Two square posts, 100 mm across, stand against each other at the front of a drill frame, their axes 100 mm apart. One houses a floor jack, the other a roof jack. This part finishes both at the bottom.

- Both posts end at the same level and are welded to it all round.
- The floor jack's guide tube, 87 mm outside, passes through on the first post's axis and is welded in. With the jack on the ground, it pushes sideways with up to 6.5 kN. This force acts at the jack's foot, up to 314 mm below this part.
- A guard rim, 110 mm square, is welded underneath, round the guide.
- Water that gets into the second post must run out.
- Required: 12 a year.

One plate under both posts ties their feet together, which two separate caps would not do. It is 110 by 210 mm, so 5 mm stands out all round the posts as a ledge for the weld, and the rim underneath meets it edge to edge on three sides.

The guide's hole is 87.1 mm, a close fit that centres the tube for welding. Over 10 mm of plate its 0.1 mm of play still lets the tube lean by 0.6°, so a jig holds it square. The hole leaves 11.4 mm of plate on each side. In 10 mm S355 those two strips see 6.5 kN / (2 × 11.4 × 10) = 28.5 MPa from the push itself.

The push also tilts the tube, and that loads the plate more. From the foot to the plate's middle the lever is 319 mm, so the moment is 6.5 kN × 0.319 m = 2.07 kN m, or 23.8 kN up and down at opposite sides of the 87 mm tube. Each side bends the 6.5 mm of plate between the tube and the post's outer face, over the 76 mm between the post's round corners: 23.8 kN × 6.5 / (76 × 10² / 6) = 122 MPa. Together that is about 151 MPa, less than half of the 355 MPa at which the plate yields.

Under the second post a 30 mm hole is the drain, wide enough not to clog at once with grit. The outline has 6 mm corners. Laser cutting gives outline and drain in one go. In 10 mm plate it holds only about ±0.2 mm, too coarse for the guide's fit, so that hole is cut at 85 mm and bored to 87.1 mm. Tumbling breaks the edges before painting.

The model, in CadQuery:

```python
"""Foot cap."""

import cadquery as cq

POST = 100
CAP_T = 10
POST_RIM = 110
GUIDE_R = 43.5

# Ties the floor post to the foot of the main post, which it drains
result = (
    cq.Workplane("XY")
    .center(0, POST / 2)
    .rect(POST_RIM, POST_RIM + POST)
    .extrude(CAP_T)
    .edges("|Z")
    .fillet(6)
    .cut(cq.Workplane("XY").circle(GUIDE_R + 0.05).extrude(CAP_T))
    .cut(cq.Workplane("XY").center(0, POST).circle(30 / 2).extrude(CAP_T))
)
```
